Last gear of the drive to a robot vacuum's wheel; 120,000 a year, two per machine.

It is driven by a nylon pinion with 12 teeth of module 0.8 and 20 degrees, shifted outward by 0.3 modules, at a centre distance of 20.8 mm. The stage must reduce 3.33:1. Measured along the axle from the motor wall, the pinion's teeth run from 9.7 to 16.2 mm. The gear has to fit between a bush's face at 10.5 and the cover at 17, inside a case of radius 17.5.

The steel axle has a knurled step, 3.5 mm in diameter, from 10.6 to 17, which must carry the gear's torque without a key. That torque is 0.09 N m in normal running and 0.3 N m with the wheel jammed, at 80 rpm. The box is greased once for life and should run quietly.

A ratio of 3.33 on 12 teeth gives 40 teeth. They are shifted inward by 0.3 modules to match the pinion, so the centre distance stays 20.8 mm. The gear is then 33.1 mm across its tips and clears the case by almost 1 mm.

Acetal suits a nylon partner: the two slide well with little grease. It is injection moulded, with three gates spaced evenly on the web, where nothing rubs; a single gate on the rim would fill it from one side and leave it oval.

The teeth are 5 mm wide and lie wholly within the pinion's length. A jammed wheel loads them with 0.3 / 0.016 = 19 N, about 13 MPa at the root.

A ring-shaped recess 2.6 mm deep leaves a 2.4 mm web, close to the rim's thickness, so the gear cools evenly and stays round. At its centre the gear is 6.1 mm long, which leaves 0.2 mm of play at each end. Its 3.42 mm bore is pressed over the knurl.

CAD program (FreeCAD, mm):

```python
"""Wheel gear; z = 0 is its recessed face, 10.7 from the motor wall, and z points away from that wall."""

import math

import FreeCAD as App
import Part
from FreeCAD import Vector

STAGES = [(0.5, 12, 48), (0.6, 12, 48), (0.8, 12, 40)]  # module, pinion, wheel: 53.3 to 1
SHIFT, BACKLASH = 0.3, 0.2  # in modules
BOX_DEPTH = 17
LEVELS = (0.7, 5.7, 10.7)  # of the three wheels over the motor's wall
GEAR_LENGTHS = (9.5, 10.5, 5)
AXLE_STEPS = [(3, 5, 10.6), (3.5, 10.6, 17), (4, 17, 28)]  # diameter, from, to


def polar(r, angle):
    return Vector(r * math.cos(math.radians(angle)), r * math.sin(math.radians(angle)), 0)


def teeth(module, count, shift):
    """Involute teeth of 20 degrees, the first on +x."""
    pitch, pressure = module * count / 2, math.radians(20)
    base, tip, root = pitch * math.cos(pressure), pitch + module * (1 + shift), pitch - module * (1.25 - shift)
    involute = lambda r: math.tan(a := math.acos(min(base / r, 1))) - a
    thickness = module * (math.pi / 2 + 2 * shift * math.tan(pressure) - BACKLASH / 2)
    half = lambda r: math.degrees(thickness / 2 / pitch + involute(pitch) - involute(r))
    radii = (base, (base + tip) / 2, tip)
    step = 360 / count
    edges = []
    for k in range(count):
        low = [polar(r, k * step - half(r)) for r in radii]
        high = [polar(r, k * step + half(r)) for r in reversed(radii)]
        root_low = polar(root, k * step - half(root))
        root_high = polar(root, k * step + half(root))
        root_next = polar(root, (k + 1) * step - half(root))
        edges += [
            Part.LineSegment(root_low, low[0]).toShape(),
            Part.Arc(*low).toShape(),
            Part.LineSegment(low[-1], high[0]).toShape(),
            Part.Arc(*high).toShape(),
            Part.LineSegment(high[-1], root_high).toShape(),
            Part.LineSegment(root_high, root_next).toShape(),
        ]
    return Part.Face(Part.Wire(edges))


def cylinder(d, z0, z1):
    return Part.makeCylinder(d / 2, z1 - z0, Vector(0, 0, z0))


def output_wheel():
    module, _, count = STAGES[2]
    wheel = teeth(module, count, -SHIFT).extrude(Vector(0, 0, GEAR_LENGTHS[2]))
    return wheel.cut(cylinder(25, 0, 2.6).cut(cylinder(9, 0, 2.6)))


gear = output_wheel()
gear = gear.fuse(cylinder(8, GEAR_LENGTHS[2], BOX_DEPTH - LEVELS[2] - 0.2)).removeSplitter()
gear = gear.cut(cylinder(AXLE_STEPS[1][0] - 0.08, 0, 7))

result = gear
Part.show(result)
```
